The last segment of a prosthetic middle finger presses on objects with a few newtons and is the anchor of the cord that curls the finger. The cord is 0.8 mm thick and pulls up to 59 N; a clinic must be able to tie and retie it by hand.

Datum: the joint's centre, X toward the thumb, Y toward the fingertip, Z to the nail side. The cord arrives at (Y3.4,Z−3.4). The joint is an elastic strip 11 mm wide; its hollow 5 mm bead lies at (Y5.3,Z1.5), on a 2 mm web that rises 11.5° forwards and must be free within 2.6 mm of the datum. It is pushed in from the thumb's side and must not work out.

At full curl the gripping-side end face leans 41.5° forwards from the joint. The segment behind is 18 mm wide and 16.5 mm high. A rubber pad 9 mm wide wraps 60° round a 10 mm radius, starting at Y19. The finger may end no further than Y32. Indoor use; 50 a year.

The cord's end is the main problem here: it needs a firm anchor that fingers can reach. The cord runs forwards in a 2.2 mm bore to two holes, 3 and 2.2 mm wide, that open on the gripping side at Y8.3 and Y12.9. It loops round the 2 mm of plastic between them, and its knot lies in the wider hole. That hole reaches back to Y6.8 and so cuts 0.8 mm into the bevel's lower edge, at Y7.6; the cord pulls on the plastic between the two holes, not on this edge. Both holes stay clear of the pad, so the knot can be renewed without lifting it.

The piece is printed in PLA. The joint's bead sits in a 4.9 mm keyhole, closed at one end, with a 0.8 mm catch in its mouth: a 30° ramp lets the bead in and a square face keeps it there. A 41.5° bevel gives the joint its curl.

The body ends at Y29 and rounds off toward there. A cylindrical seat of 10 mm radius, sunk 0.8 mm, takes the pad. The back has a nail recess 0.7 mm deep.

The part in CadQuery (millimetres):

```python
"""Middle tip."""

import math
import cadquery as cq

BEND = 35  # curl of the joint as drawn
LENGTH = 29
WIDTHS = (18, 16)  # at the joint and near the tip
HEIGHTS = (16.5, 15)
TRAVEL = 60  # whole range of the joint
BACK = 0.2  # the share of that range that the cord has already wound in; the hinge springs open by it

SEGMENT_FULLNESS = 2.5  # 2 would be an ellipse
SWELL = [(0, 0.91), (0.05, 0.97), (0.15, 1.01), (0.35, 1.02), (0.55, 1.01), (0.7, 0.96), (0.82, 0.85), (0.91, 0.67), (0.97, 0.42), (1, 0.12)]
BEVEL_GAP = 0.3  # left between a palm-side bevel and the hinge's middle plane
NAIL_DEPTH, NAIL_AT, NAIL_LENGTH, NAIL_WIDTH = 0.7, 0.67, 0.58, 0.82  # the last three are shares of the tip's length and width
CORD_BORE = 2.2
TIP_CORD_ARM = 4.3
KNOT_HOLES, KNOT_Z = ((8.3, 3), (12.9, 2.2)), -3.4  # (y, diameter): the cord loops through both and its knot lies in the first

HINGE_WIDTH = 11
HINGE_BEAD = 5
HINGE_REACH = 5.5  # from the middle to a bead's centre
HINGE_WEB = 2
HINGE_FREE = 2.6  # from the middle to where the slot grips the web
HINGE_FACE = 0.8  # from the middle to a segment's end face
BEAD_GRIP = 0.1
SLOT_PLAY = 0.25
SLOT_FLARE = 20
CATCH_H, CATCH_LAND, CATCH_RAMP = 0.8, 0.4, 30

PAD_WIDTH = 9
PAD_RADIUS = 10  # of the glued face where it curves on
PAD_ANGLE = 60
PAD_CORNER, PAD_SINK = 2, 0.8
PAD_CURL = 10  # a tip's pad begins this far from its end


def tan(degrees):
    return math.tan(math.radians(degrees))


def oval(y, width, height, fullness):
    """A closed superellipse across the segment at y."""
    turns = [math.radians(15 * k - 90) for k in range(24)]
    radii = [(abs(math.cos(t)) ** fullness + abs(math.sin(t)) ** fullness) ** (-1 / fullness) for t in turns]
    points = [(width / 2 * r * math.cos(t), height / 2 * r * math.sin(t)) for t, r in zip(turns, radii)]
    return (
        cq.Workplane("XZ", origin=(0, y, 0))
        .spline(points, periodic=True, parameters=list(range(25)), makeWire=True)
        .val()
    )


def keyhole():
    """The room for a bead and its half of the web: closed toward -x, open toward +x, where the catch stands behind the hinge's end."""
    end, back = HINGE_WIDTH / 2 + SLOT_PLAY, HINGE_REACH + (HINGE_BEAD - BEAD_GRIP) / 2
    # the slot grips from the free web to its end; its mouth flares so that the web bends freely
    half = HINGE_WEB / 2
    flare = half + (HINGE_FREE + HINGE_FACE) * tan(SLOT_FLARE)
    edge = [(HINGE_REACH, half), (HINGE_FREE, half), (-HINGE_FACE, flare)]
    slot = (
        cq.Workplane("YZ", origin=(-end, 0, 0))
        .polyline(edge + [(y, -z) for y, z in reversed(edge)])
        .close()
        .extrude(30)
    )
    bead = (
        cq.Workplane("YZ", origin=(-end, HINGE_REACH, 0))
        .circle((HINGE_BEAD - BEAD_GRIP) / 2)
        .extrude(30)
    )
    catch = (
        cq.Workplane("XY")
        .polyline([
            (end, back + 1),
            (end, back - CATCH_H),
            (end + CATCH_LAND, back - CATCH_H),
            (end + CATCH_LAND + (CATCH_H + 1) / tan(CATCH_RAMP), back + 1),
        ])
        .close()
        .extrude(HINGE_BEAD, both=True)
    )
    return slot.union(bead).cut(catch)


def pad_layer(top, bottom):
    """A layer in a pad's outline. The glued face is z = 0 at y = 0 and curves up beyond it."""
    return (
        cq.Workplane("XZ")
        .moveTo(0, (top + bottom) / 2)
        .rect(PAD_WIDTH, top - bottom)
        .revolve(PAD_ANGLE, (0, PAD_RADIUS), (1, PAD_RADIUS))
        .edges("%LINE and (not |X)")
        .fillet(PAD_CORNER)
    )


def pad_room():
    """What a segment loses to seat its pad; the ends slope, to print without support."""
    def seat(degrees):
        a = math.radians(degrees)
        return PAD_RADIUS * math.sin(a), PAD_RADIUS * (1 - math.cos(a))

    angle = PAD_ANGLE + 2
    end = seat(angle)
    return (
        cq.Workplane("YZ")
        .moveTo(-SLOT_PLAY, 0)
        .lineTo(0, 0)
        .threePointArc(seat(angle / 2), end)
        .lineTo(end[0] + 5, end[1] - 5)
        .lineTo(end[0] + 5, -6)
        .lineTo(-SLOT_PLAY - 6, -6)
        .close()
        .extrude(15, both=True)
    )


def segment_sizes():
    """The y, width and height of each section of the tip."""
    sizes = []
    for t, swell in SWELL:
        width, height = ((near + (far - near) * t) * swell for near, far in (WIDTHS, HEIGHTS))
        sizes.append((HINGE_FACE + (LENGTH - HINGE_FACE) * t, width, height))
    return sizes


def segment_skin():
    sections = [oval(y, width, height, SEGMENT_FULLNESS) for y, width, height in segment_sizes()]
    return cq.Workplane(obj=cq.Solid.makeLoft(sections))


def nail():
    """A shallow, crowned recess on the back of a tip."""
    width, height = WIDTHS[-1] * NAIL_WIDTH, HEIGHTS[-1]
    return (
        cq.Workplane("XY", origin=(0, LENGTH * NAIL_AT, height / 10))
        .rect(width, LENGTH * NAIL_LENGTH)
        .extrude(height)
        .edges("|Z")
        .fillet(width / 3)
        .cut(segment_skin().translate((0, 0, -NAIL_DEPTH)))
    )


def underside(y):
    """The z of a segment's palm side, y along it."""
    points = [(at, -height / 2) for at, _, height in segment_sizes()]
    a, b = next((a, b) for a, b in zip(points, points[1:]) if b[0] >= y)
    return a[1] + (b[1] - a[1]) * (y - a[0]) / (b[0] - a[0])


preload = TRAVEL * BACK  # how far the hinge is bent as drawn
curl = TRAVEL - preload  # how much further the joint curls
rear = BEND / 2

# The segment and the seat of its pad
pad_y = LENGTH - PAD_CURL
pad_at = (0, pad_y, underside(pad_y) + PAD_SINK)
piece = (
    segment_skin()
    .union(pad_layer(3, -0.5).translate(pad_at))
    .cut(pad_room().translate(pad_at))
)

# What the segment loses on its palm side, so that the joint can curl through its travel
bevel = (
    cq.Workplane("YZ")
    .polyline([(-10, 0), (BEVEL_GAP, 0), (BEVEL_GAP + 20 * tan(curl / 2), -20), (-10, -20)])
    .close()
    .extrude(20, both=True)
    .rotate((0, 0, 0), (1, 0, 0), rear)
)
piece = piece.cut(bevel)

# The slot, turned about the middle of its grip so that the hinge is straight when the digit is open
middle = (HINGE_FREE + HINGE_REACH) / 2
slot = (
    keyhole()
    .rotate((0, middle, 0), (1, middle, 0), -preload / 2)
    .rotate((0, 0, 0), (1, 0, 0), rear)
)
piece = piece.cut(slot).cut(nail())

# The cord's bore, from where it opens in the bevel to the far knot hole
mouth = cq.Location((0, BEVEL_GAP + TIP_CORD_ARM * tan(curl / 2), -TIP_CORD_ARM))
cord_in = cq.Vector(*(cq.Location((0, 0, 0), (1, 0, 0), rear) * mouth).toTuple()[0])
start, end, past = cord_in - cq.Vector(0, 2, 0), cq.Vector(0, KNOT_HOLES[1][0], KNOT_Z), 0.6
along = (end - start).normalized()
bore = (
    cq.Workplane(cq.Plane(origin=start - along * past, xDir=(1, 0, 0), normal=along))
    .circle(CORD_BORE / 2)
    .extrude((end - start).Length + 2 * past)
)
piece = piece.cut(bore)

for y, size in KNOT_HOLES:
    piece = piece.cut(cq.Workplane("XY", origin=(0, y, KNOT_Z)).circle(size / 2).extrude(-12))

result = piece
```
